A gripper floats on four coil springs, each inside a cup of 14 mm bore. A 6 mm rod hangs down the middle of the cup with its 10 mm head at the bottom. The spring stands over that head and pushes up on the cup's roof.

The spring is 12 mm outside, of 1.6 mm wire, 20.4 mm long as fitted and 9.6 mm when fully closed. It is too wide to stand on the head by itself. Design what goes between them. It has to keep the spring central, clear of both rod and cup, while the cup bobs by a few millimetres.

Each spring carries 50 N with a full load, 100 N in a shock. Clean room, no coating that could flake. We use 1,200 a year.

The spring's mean diameter is 10.4 mm and the head is 10 mm across, so the load lands almost over the head's edge. A thin flange can carry that: 1.6 mm is enough for 100 N, and it takes little of the spring's room.

The flange is 13.6 mm across, which leaves 0.2 mm all round in the cup and so guides the spring's foot. A collar of 8.4 mm stands up inside the spring, whose inside is 8.8 mm. It ends 3.4 mm above the flange, far below the 9.6 mm of the closed spring, so it never meets the cup's roof. The bore of 6.2 mm slips over the rod.

All surfaces are round about one axis, so the piece is turned from 303 stainless bar in one go. It needs no coating, only passivating.

CAD program (OpenSCAD, mm):

```openscad
// Spring seat.

$fn = 96;

SPRING_SEAT_T = 1.6;

// A profile of (radius, z), revolved about z.
rotate_extrude()
    polygon([
        [3.1, 0], [6.8, 0], [6.8, SPRING_SEAT_T],
        [4.2, SPRING_SEAT_T], [4.2, 5], [3.1, 5]
    ]);
```
